Spray tank for a drone: 50 L of pesticide or fertiliser, 300 a year. It lifts out upward.

Datum: ground under the craft's middle; y rearward, z up.

- Battery ahead: rear face at y = -92, 268 mm wide, z 352 to 664. Never touch it.
- Side beams: inner faces x = ±165, 65 mm high, mid-height z = 499 at y = 0, rising 12° forward. A weighing cell's 3 mm lead runs along each inner face and reaches in to x = ±160.5.
- Four saddles over the beams, 35 mm ahead and 155 mm behind the middle along them, carry the tank 51.5 mm above mid-beam. They stand on weighing cells, so the tank must not bear on anything else. M6 bosses in 16 mm holes face them at x = ±193, 75 mm above mid-beam.
- Rear cross beam: y 242 to 282, z 404 to 454. The tail cover behind it rises to z = 474 at y = 298.
- Folded arms pass outside x = ±230.
- Pump plate: four bosses at x ±52, z 216 and 300, on a wall at y = 105. Two 12 mm return holes above.
- Filler hole 105 mm; outlet 28 mm.

20 mbar inside; landings at 1 m/s.

At 300 a year a blow mould is hard to pay back, so the tank is rotationally moulded in HDPE, which resists the chemicals. The wall is 3.2 mm, with rounded edges and hollows so that powder flows and the wall stays even.

Shoulders 410 mm wide rest on the saddles above the beams. A narrower body hangs between the beams and ends in a sump. Together they hold 50.2 L. The sump's floor slopes 6.8° toward the rear, where the outlet is.

The wall behind the battery is one risk, since liquid bulges it. It stands 11 mm off and has three horizontal ribs, 18 mm deep. I estimate 6 mm of bulge when full, warm and old; that needs a test. The mould's halves open sideways, so the ribs run out at the sides.

The body's side walls are the other risk: they stand only 7 mm from the beams and 2.5 mm from the leads. Liquid and the 20 mbar together press on them with 4.6 kPa. Once creep has left the HDPE 200 MPa of stiffness, a flat wall, 172 x 224 mm, bulges about 5 mm if its edges hold fast, and up to 12 mm if they draw in. With the moulding's scatter it can lean on a beam and falsify the weighing. So each side has three upright ribs, 15 mm deep and 60 mm apart, the middle one at y = 40, as wide as those in front but round at the bottom. They bring the bulge to under 2 mm and leave 50.2 L. The test must cover these walls too.

Filler, outlet, boss and return holes are cut afterwards in a jig, and the fittings are welded in.

The part in CadQuery (millimetres):

```python
"""Tank."""

import cadquery as cq
from math import atan2, cos, degrees, radians, tan

FRAME_Z, BEAM_PITCH = 499, 12
BEAM_X = 180
BEAM_W = 30
BEAM_H = 65
BEAM_OUT = BEAM_X + BEAM_W / 2
TANK_WALL, TANK_R, TANK_BLEND, TANK_FRONT = 3.2, 9, 4, -86
TANK_X = {"ridge": 127, "shoulder": 205, "waist": 158, "sump": 122}
PANEL_Y, PANEL_Z = -81, (345, 635)  # the wall behind the battery stands 11 from the pack
RIB_Z, RIB_WIDTHS, RIB_DEPTH = (410, 475, 540), (32, 16), 18  # full, warm and crept, the ribbed wall comes 6 nearer; the ribs run out at the sides, where the mould parts
SIDE_RIB_Y, SIDE_RIB = (-20, 40, 100), (32, 30, 13)  # upright ribs keep the side walls off the beams: width, depth at which the flanks would meet, and the radius that rounds them off 15 deep
SEAT_Y = (-35, 155)
SEAT_T = 5
SEAT_NOTCH, FRONT_NOTCH, FOOT_X = (59, 99), (39, 96), BEAM_OUT - 2
BOSS_BODY = (16, 11)
TANK_BOLT_Z = 75
CELL_SIZE = (26, 44, 10)
SADDLE_T = 4
CELL_TOP = BEAM_H / 2 + SEAT_T + CELL_SIZE[2]
TANK_FLOOR = CELL_TOP + SADDLE_T
FILLER_AT = (0, 216, 729)
FILLER_LEAN = 9.5
SUMP_FLOOR = ((-62, 206), (105, 186))
OUTLET_Y = 72
PUMP_Z = 258
PUMP_BOSSES = (104, 84)
RETURN_AT = (20, 319)
RETURN_HOLE_D = 12
X, Y, Z = cq.Vector(1, 0, 0), cq.Vector(0, 1, 0), cq.Vector(0, 0, 1)
SIDES = (1, -1)


def point(place, *at):
    return cq.Vector(*(place * cq.Location(cq.Vector(*at))).toTuple()[0])


def way(place, direction):
    return point(place, *direction.toTuple()) - point(place, 0, 0, 0)


def grid(size):
    return [(a * size[0] / 2, b * size[1] / 2) for a in SIDES for b in SIDES]


FRAME = cq.Location((0, 0, FRAME_Z), (1, 0, 0), -BEAM_PITCH)
SEATS = [FRAME * cq.Location((side * BEAM_X, y, 0), (0, 0, 1), 90 - 90 * side) for y in SEAT_Y for side in SIDES]
FILLER = cq.Location(FILLER_AT, (1, 0, 0), -FILLER_LEAN)
SUMP_Y, SUMP_SLOPE = SUMP_FLOOR[1][0], degrees(atan2(SUMP_FLOOR[0][1] - SUMP_FLOOR[1][1], SUMP_FLOOR[1][0] - SUMP_FLOOR[0][0]))
OUTLET = cq.Location((0, OUTLET_Y, SUMP_FLOOR[1][1] + (SUMP_Y - OUTLET_Y) * tan(radians(SUMP_SLOPE))), (1, 0, 0), -SUMP_SLOPE)


def outline(corners, inset=0):
    """A sketch through corners (x, y) or (x, y, radius), moved inward by inset."""
    spots = [cq.Vector(*c[:2]) for c in corners]
    turn = 1 if sum(a.cross(b).z for a, b in zip(spots, spots[1:] + spots[:1])) > 0 else -1
    rounds = []
    for before, here, after, corner in zip(spots[-1:] + spots, spots, spots[1:] + spots[:1], corners):
        a, b = (here - before).normalized(), (after - here).normalized()
        radius = corner[2] - inset * turn * (1 if a.cross(b).z > 0 else -1) if len(corner) > 2 and corner[2] else 0
        rounds.append((here + Z.cross(a + b) * (turn * inset / (1 + a.dot(b))), radius))
    points = [at for at, _ in rounds][::turn]
    sketch = cq.Sketch().polygon([*points, points[0]])
    for at, radius in rounds:
        if radius > 0:
            sketch = sketch.reset().vertices(cq.NearestToPointSelector(at.toTuple())).fillet(radius)
    return sketch.reset()


def both_sides(half):
    """An outline that is symmetric about x = 0, from its right half."""
    return half + [(-c[0], *c[1:]) for c in half[::-1] if c[0]]


def above_and_below(half):
    """An outline that is symmetric about y = 0, from its upper half."""
    return half + [(c[0], -c[1], *c[2:]) for c in half[::-1] if c[1]]


def pad(sketch, plane, start, end):
    """Extrudes a sketch on that plane from start to end."""
    return cq.Workplane(plane).workplane(offset=start).placeSketch(sketch).extrude(end - start)


def yz(place, y, z, r=0):
    at = point(place, 0, y, z)
    return at.y, at.z, r


def tank_floor(y, height=TANK_FLOOR):
    """The point at this station that lies so high over the beams' middle."""
    return y, FRAME_Z + height / cos(radians(BEAM_PITCH)) - y * tan(radians(BEAM_PITCH))


def rounded_block(side, front, grooves=()):
    """What a side outline and a front outline have in common, less these upright grooves, with all edges rounded, and grown by the blend."""
    block = pad(outline(side, -TANK_BLEND), "YZ", -300, 300)
    block = block.intersect(pad(outline(both_sides(front), -TANK_BLEND), "XZ", -600, 600))
    for groove in grooves:
        block = block.cut(pad(outline(groove, TANK_BLEND), "XY", 0, 800))
    return block.edges().fillet(TANK_R + TANK_BLEND)


def tank_body():
    """Larger than the tank by the blend: offset back, it has a fillet in every hollow edge."""
    ridge, shoulder, waist, sump = TANK_X.values()
    skirt, half = TANK_FLOOR + 1.5, SEAT_NOTCH[0] / 2
    notches = [(SEAT_Y[1] + half, skirt), (SEAT_Y[1] + half, SEAT_NOTCH[1]), (SEAT_Y[1] - half, SEAT_NOTCH[1]), (SEAT_Y[1] - half, skirt), (FRONT_NOTCH[0], skirt), FRONT_NOTCH]
    rib = above_and_below([(PANEL_Y, RIB_WIDTHS[0] / 2, 0), (PANEL_Y + RIB_DEPTH, RIB_WIDTHS[1] / 2, 7)])
    ribs = [(y, z + rise, r) for z in RIB_Z[::-1] for y, rise, r in rib]
    width, depth, round_r = SIDE_RIB
    side_ribs = [[(side * (waist - depth), y, round_r), (side * (waist + depth), y + width), (side * (waist + depth), y - width)] for side in SIDES for y in SIDE_RIB_Y]  # they end under the shoulders
    wings = pad(
        outline([tank_floor(PANEL_Y + 1.5, FRONT_NOTCH[1]), (PANEL_Y + 1.5, 659), (30, 716), (270, 676), tank_floor(270, skirt), *(yz(FRAME, *c) for c in notches)], -TANK_BLEND),
        "YZ", -shoulder - TANK_BLEND, shoulder + TANK_BLEND)
    wings = (
        wings.edges("not |X")
        .filter(lambda e: e.Center().z > 680 or e.Center().y < PANEL_Y + 2.5)
        .chamfer(17)
        .edges()
        .fillet(TANK_R + TANK_BLEND)
    )
    body = (
        wings
        .union(rounded_block([tank_floor(-64), (-64, 640), (220, 640), tank_floor(220)], [(FOOT_X, 400), (FOOT_X, 800)]))  # stands on the saddles of the weighing cells
        .union(rounded_block([(-20, 470), (TANK_FRONT, 680), (TANK_FRONT, 708), yz(FILLER, -166, 0)[:2], yz(FILLER, 83, 0)[:2], (368, 560), (325, 486)], [(ridge, 400), (ridge, 800)]))
        .union(rounded_block([(PANEL_Y, PANEL_Z[1]), *ribs, (PANEL_Y, PANEL_Z[0]), (95, 322), (143, 372), (143, PANEL_Z[1])], [(waist, 700), (waist, 378), (sump - 12, 300)], side_ribs))
        .union(rounded_block([(PANEL_Y + 6, 370), *SUMP_FLOOR, (SUMP_Y, 370)], [(sump, 700), (sump, 100)]))
        .union(rounded_block([(100, 560), (100, 342), (205, 358), (226, 402), (226, 560)], [(sump - 6, 700), (sump - 6, 100)]))  # over the pumps
    )
    return body.solids().val()


def shrunk(body, distance):
    """The solid whose faces lie that far inside the body's."""
    hollow = body.shell([], -distance)
    return min((cq.Solid.makeSolid(shell) for shell in hollow.Shells()), key=lambda solid: solid.Volume())


def tank_room(body):
    """50.2 litres."""
    return shrunk(body, TANK_BLEND + TANK_WALL)


def tank_skin(body):
    skin = cq.Workplane(obj=shrunk(body, TANK_BLEND))
    flutes = [yz(FRAME, y, TANK_FLOOR + 20)[:2] for y in range(204, 250, 9)]
    for side in SIDES:
        start = TANK_X["shoulder"] - 0.6
        skin = skin.cut(
            cq.Workplane("YZ", origin=(side * start, 0, 0))
            .pushPoints(flutes)
            .slot2D(18, 4, 90)
            .extrude(side * (220 - start))
        )  # grip flutes
    return skin


# each hole: where it starts, which way it goes, and its diameter
FILLER_HOLE, OUTLET_HOLE = (point(FILLER, 0, 0, 0), way(FILLER, -Z), 105), (point(OUTLET, 0, 0, 0), way(OUTLET, Z), 28)
PUMP_BOSS_AT = [(x, PUMP_Z + z) for x, z in grid(PUMP_BOSSES)]
BOSS_HOLES = [(point(seat, FOOT_X - BEAM_X, 0, TANK_BOLT_Z), way(seat, -X), BOSS_BODY[0]) for seat in SEATS] + [(cq.Vector(x, SUMP_Y, z), -Y, BOSS_BODY[0]) for x, z in PUMP_BOSS_AT]
RETURN_HOLES = [(cq.Vector(side * RETURN_AT[0], SUMP_Y, RETURN_AT[1]), -Y, RETURN_HOLE_D) for side in SIDES]


def make_tank():
    body = tank_body()
    tank = tank_skin(body).cut(tank_room(body))
    lead = 0.01
    for at, along, d in [FILLER_HOLE, OUTLET_HOLE, *BOSS_HOLES, *RETURN_HOLES]:
        tank = tank.cut(cq.Solid.makeCylinder(d / 2, TANK_WALL + 1 + 2 * lead, at - along * lead, along))
    return tank


result = make_tank()
```
